Four motor leads, two of 5 mm and two of 4 mm, must pass through the middle of a hollow robot joint. Around them a drive shaft spins at up to 2,450 rpm. This part keeps the two apart and turns slowly with the forearm.

Distances run from the rear face of the joint's hub, forward positive. The hub has a 20 mm H7 bore, 19 mm long, ahead of that face; the part is held there. At the far end a ball bearing, 20 × 27 × 4, sits inside the spinning shaft from -305 to -301 and should carry the tail. The shaft's bore is 24 mm between there and -54.5; beyond that the reducer's bore is 29 mm.

Both ends take a push-in grommet for a 16 mm bore. The leads twist by 170 degrees each way and must not chafe. There is no load but their weight. 300 a year.

Drawn 6061-T6 tube, 22 mm outside and 16 mm inside, needs only a seat turned on each end. It leaves 1 mm all round to the shaft's 24 mm bore. The leads fill about a third of the 16 mm bore (64 of 201 mm²), so they have room to twist.

The front seat is 20.04 mm and 19 mm long, for a press fit in the hub. The step up to 22 mm stops against the hub's rear face and fixes the length without measuring.

The tail is held in the bearing because the tube would otherwise hang more than 300 mm out of the hub with only 1 mm of air around it. Its seat is 19.99 mm, an easy fit that lets the bearing slide on after the tube is in place. The shoulder stops 1 mm short of the bearing, so the tube can grow with heat without pushing on it. At the seats the wall is still 2 mm.

CAD program (CadQuery, mm):

```python
"""J4 cable tube. z runs forward along the joint, and the hub's rear face is at z = 197."""

import cadquery as cq

J4_OUT_X = 197
J4_SHAFT_END = -108
J4_TUBE_D, J4_TUBE_BORE, J4_TUBE_SEAT, J4_TUBE_END = 22, 16, 20, -109  # pressed into the hub up to a shoulder; its tail runs in a bearing in the input shaft
HUB_X1 = 216
B6704 = (20, 27, 4)
FIT = 0.04  # added to the front seat, for its press fit in the hub's H7 bore
EDGE = 0.5  # chamfer on ends and shoulders

J4_TUBE_SHOULDER = J4_SHAFT_END + B6704[2] + 1

tail_r = (J4_TUBE_SEAT - 0.01) / 2
tube_r = J4_TUBE_D / 2
front_r = (J4_TUBE_SEAT + FIT) / 2
bore_r = J4_TUBE_BORE / 2

# Radius, height points, to revolve about z.
points = [
    (tail_r - EDGE, J4_TUBE_END),
    (tail_r, J4_TUBE_END + EDGE),
    (tail_r, J4_TUBE_SHOULDER),
    (tube_r - EDGE, J4_TUBE_SHOULDER),
    (tube_r, J4_TUBE_SHOULDER + EDGE),
    (tube_r, J4_OUT_X),
    (front_r, J4_OUT_X),
    (front_r, HUB_X1 - EDGE),
    (front_r - EDGE, HUB_X1),
    (bore_r + EDGE, HUB_X1),
    (bore_r, HUB_X1 - EDGE),
    (bore_r, J4_TUBE_END + EDGE),
    (bore_r + EDGE, J4_TUBE_END),
]

result = cq.Workplane("XZ").polyline(points).close().revolve(360, (0, 0, 0), (0, 1, 0))
```
